This is the fixed half of a microscope's focusing slide. Take the pinion axis as datum, with x forward and z up; y is counted along it from the middle of the rail, and is negative on the near side.

- Pinion: runs in two flanged bushes, 12 mm outside, one at each side.
- Moving rail: steel, 44 mm wide and 10 mm thick, its back face at x = 8, with a 90 degree vee 3 mm deep along each edge. It runs on two 5 mm bronze rods, which this piece must hold and adjust for play. A 12 mm wide rack, 3.4 mm thick, sits on its back, and the heads of its screws stand 4 mm above it.
- Travel: at least 50 mm, stopped at both ends on the heads of the rack's M4 screws, 150 mm apart.
- Tilt joint: a 12 mm pivot at x = -29.5, z = -12.5, clamped between two 28 mm friction linings 9 mm apart, with their faces at y = -3 and y = 6.

The slide carries 49 N at x = 134, and now and then 50 N more at x = 280. Grease inside, dust outside; 3,000 a year.

Channel, rack trough and tilt rib all run in the direction of travel, so one extrusion in 6063-T6 gives them together. It is sawn to 111 mm, and the rib is milled down to a lug of 14 mm radius.

As-extruded faces are not true enough to guide a slide. The section therefore leaves 0.5 mm on each leg, and the channel is milled to 44.8 mm, with 5.04 mm grooves for the rods. M3 screws press on the rods: one on the near side, two on the far side, 98 mm apart, which set the play. The two loads give about 6.6 + 14 = 21 N m, and the long guide keeps the forces on the rods to a few hundred newtons.

Two M5 screws cross the trough as end stops, threaded on both sides of it so that both ends are borne. The lug's faces are relieved by 0.3 mm inside 22 mm diameter, so the linings grip at their rims. An M4 hole at the back serves for greasing.

The model, in FreeCAD:

```python
"""Focus housing."""

from math import sqrt

import FreeCAD as App
import Part
from FreeCAD import Vector

PITCH = {3: 0.5, 4: 0.7, 5: 0.8, 6: 1, 8: 1.25, 10: 1.5}  # ISO coarse threads
RIGHT = (1, 0, 0)
STOCK = 0.5  # left on each leg of the channel, for milling
POINT = 0.3
LUG_R = 14
LUG_Y = (-3, 6)
PIVOT_D = 12
LUG_RELIEF_D, LUG_RELIEF = 22, 0.3  # both faces grip at their rims
LUG_AT = (-29.5, 0, -12.5)
LUG_FILLET = 5
DRIVE_X, DRIVE_W, DRIVE_Z = (-9, 17), 34, (-39, 72)
RAIL_X, RAIL_W, RAIL_T, RAIL_L, VEE, ROD_D = 8, 22, 10, 159, 3, 5
ROD_X, ROD_Y = RAIL_X + RAIL_T / 2, RAIL_W - VEE + ROD_D / sqrt(2) + 0.04
CHANNEL_X, CHANNEL_Y, ROD_GROOVE_W = RAIL_X - 0.5, RAIL_W + 0.4, ROD_D + 0.04  # milled
TOP_STOP_Z, TOP_STOP_WELL, PLUG_Z = 43, 5, -35
LOW_STOP_Z = -33  # both stop screws cross the channel, and are borne at each end
ROD_SEATS = (-35, 63)
ROD_SCREWS = [(-1, ROD_SEATS[0]), *[(1, z) for z in ROD_SEATS]]  # (side, z); those on the far side set the play and the drag
# (at, along, d, depth, thread)
DRIVE_HOLES = [((DRIVE_X[0], 0, PLUG_Z), RIGHT, 4, 8, 6.4),
               *[((0, s * DRIVE_W, z), (0, -s, 0), *sizes) for s, z in ((-1, TOP_STOP_Z), (1, LOW_STOP_Z)) for sizes in ((5.5, 23.5), (5, 50, 47))],
               *[((ROD_X, s * DRIVE_W, z), (0, -s, 0), 3, 13, 11) for s, z in ROD_SCREWS]]


def turned(outside):
    points = [(0, outside[0][1]), *[(d / 2, z) for d, z in outside], (0, outside[-1][1])]
    outline = Part.makePolygon([Vector(x, 0, z) for x, z in points + points[:1]])
    return Part.Face(outline).revolve(Vector(0, 0, 0), Vector(0, 0, 1), 360)


def drilled(at, along, d, depth, thread=0):
    """A drilled hole, with its drill point. With thread, d is the major diameter and the pilot runs on to depth."""
    pilot = d - PITCH[d] if thread else d
    rows = [(d, -0.5)]
    if thread:
        rows += [(d, thread), (pilot, thread)]
    tool = turned(rows + [(pilot, depth), (0.02, depth + POINT * pilot)])
    tool.Placement = App.Placement(Vector(*at), App.Rotation(Vector(0, 0, 1), Vector(*along)))
    return tool


def oblong(x0, x1, y0, y1, r):
    """A bar of the drive's full height, with rounded corners."""
    bar = Part.makeBox(x1 - x0, y1 - y0, DRIVE_Z[1] - DRIVE_Z[0], Vector(x0, y0, DRIVE_Z[0]))
    return bar.makeFillet(r, [e for e in bar.Edges if e.BoundBox.ZLength > 1])


def drive_extrusion():
    """The extruded section: a channel with stock on its legs, and a rib for the lug."""
    rib = Part.makeBox(
        DRIVE_X[0] - LUG_AT[0] + LUG_R, LUG_Y[1] - LUG_Y[0], DRIVE_Z[1] - DRIVE_Z[0],
        Vector(LUG_AT[0] - LUG_R, LUG_Y[0], DRIVE_Z[0]),
    )
    return (
        oblong(*DRIVE_X, -DRIVE_W, DRIVE_W, 1)
        .fuse(rib)
        .cut(oblong(CHANNEL_X, 30, STOCK - CHANNEL_Y, CHANNEL_Y - STOCK, 0.5))
        .cut(oblong(-4, 30, -7, 7, 1))
        .removeSplitter()
    )


def side_point(x, z):
    return Vector(x, -DRIVE_W, z)


# the side view: the drive, the lug blended into its back, and the bores for the pinion's bushes and the tilt pivot
lug_top, lug_bottom = LUG_AT[2] + LUG_R, LUG_AT[2] - LUG_R
back = DRIVE_X[0]
mid = LUG_FILLET * (1 - 1 / sqrt(2))  # from the sharp corner to the middle of the blend, in x and in z
drive_outline = Part.makePolygon([
    side_point(back, lug_bottom - LUG_FILLET),
    side_point(back, -100),
    side_point(back + 60, -100),
    side_point(back + 60, 100),
    side_point(back, 100),
    side_point(back, lug_top + LUG_FILLET),
])
lug_outline = [
    Part.Arc(
        side_point(back, lug_top + LUG_FILLET),
        side_point(back - mid, lug_top + mid),
        side_point(back - LUG_FILLET, lug_top),
    ),
    Part.LineSegment(side_point(back - LUG_FILLET, lug_top), side_point(LUG_AT[0], lug_top)),
    Part.Arc(
        side_point(LUG_AT[0], lug_top),
        side_point(LUG_AT[0] - LUG_R, LUG_AT[2]),
        side_point(LUG_AT[0], lug_bottom),
    ),
    Part.LineSegment(side_point(LUG_AT[0], lug_bottom), side_point(back - LUG_FILLET, lug_bottom)),
    Part.Arc(
        side_point(back - LUG_FILLET, lug_bottom),
        side_point(back - mid, lug_bottom - mid),
        side_point(back, lug_bottom - LUG_FILLET),
    ),
]
outline = Part.Wire(drive_outline.Edges + [curve.toShape() for curve in lug_outline])
side = Part.Face(outline).extrude(Vector(0, 2 * DRIVE_W, 0))
for x, z in [(0, 0), (LUG_AT[0], LUG_AT[2])]:
    side = side.cut(Part.makeCylinder(PIVOT_D / 2, 2 * DRIVE_W, side_point(x, z), Vector(0, 1, 0)))
housing = drive_extrusion().common(side)

# the channel, and grooves for the guide rods
channel = Part.makeBox(20, 2 * CHANNEL_Y, 2 * RAIL_L, Vector(CHANNEL_X, -CHANNEL_Y, -RAIL_L))
grooves = Part.makeBox(
    ROD_GROOVE_W, 2 * ROD_Y + ROD_D, 2 * RAIL_L,
    Vector(ROD_X - ROD_GROOVE_W / 2, -ROD_Y - ROD_D / 2, -RAIL_L),
)
housing = housing.cut(channel.fuse(grooves))

housing = housing.cut(
    Part.makeCylinder(5, TOP_STOP_WELL, Vector(0, -DRIVE_W, TOP_STOP_Z), Vector(0, 1, 0))
)
for y in LUG_Y:
    housing = housing.cut(
        Part.makeCylinder(
            LUG_RELIEF_D / 2, 2 * LUG_RELIEF,
            Vector(LUG_AT[0], y - LUG_RELIEF, LUG_AT[2]), Vector(0, 1, 0),
        )
    )
for hole in DRIVE_HOLES:
    housing = housing.cut(drilled(*hole))

result = housing.removeSplitter()
Part.show(result)
```
